- Ornament: a round black button on the chest of a toy dinosaur, at the seam of its two body halves.
- Datum: the point on the button's axis 0.25 mm under the chest's surface; heights are along the axis, outward positive.
- The halves close round the button from both sides. Together they form a hole of 5.4 mm, with a groove of 7.2 mm diameter from −2.4 to −1.25 mm. Behind the groove the hole runs on to −3.4 mm.
- It should stand out clearly, by 1.5 mm or more.
- Children pick at it with their nails; it must not come out while the body is shut.
- Indoor use, 200,000 a year.

The groove can hold the button without glue, so I shape the stud to be trapped as the halves close. It has a flange of 7.0 mm, 1 mm thick, which lies in the groove with 0.15 mm of play along the axis. A nail can lift it no further than that.

The body is 5.2 mm in diameter, 0.2 mm under the hole, and its face is at 2 mm, so it stands about 1.75 mm out of the chest, with its edge rounded by 0.7 mm, which gives a nail little to catch.

It is moulded in black ABS. A solid button would be 4.3 mm thick and would sink at the face as it cools. I hollow it from behind, to a roof of 1.2 mm and a side wall of about 1.1 mm. The gate is on the back of the side wall, 2 mm from the axis, out of sight. There the hole runs on behind the groove, and leaves room for the gate's stub; on the rest of the flange a stub could jam in the groove.

The part in CadQuery (millimetres):

```python
"""Chest stud."""

import cadquery as cq

CHEST_STUD_D = 5.2
CHEST_STUD_HEIGHT = 2
DOME_D = 4.6
DOME_FLANGE_D = 6.4
DOME_SINK = 1.3

r, flange = CHEST_STUD_D / 2, (CHEST_STUD_D + DOME_FLANGE_D - DOME_D) / 2
stud = (
    cq.Workplane("XZ")
    .polyline([
        (r - 1.1, -DOME_SINK - 1),
        (flange, -DOME_SINK - 1),
        (flange, -DOME_SINK),
        (r, -DOME_SINK),
        (r - 0.05, CHEST_STUD_HEIGHT),
        (0, CHEST_STUD_HEIGHT),
        (0, CHEST_STUD_HEIGHT - 1.2),
        (r - 1.15, CHEST_STUD_HEIGHT - 1.2),
    ])
    .close()
    .revolve(360, (0, 0), (0, 1))
    .edges(cq.selectors.RadiusNthSelector(0))
    .fillet(0.4)
    .edges("%CIRCLE")
    .edges(">Z")
    .fillet(0.7)
)

result = stud
```
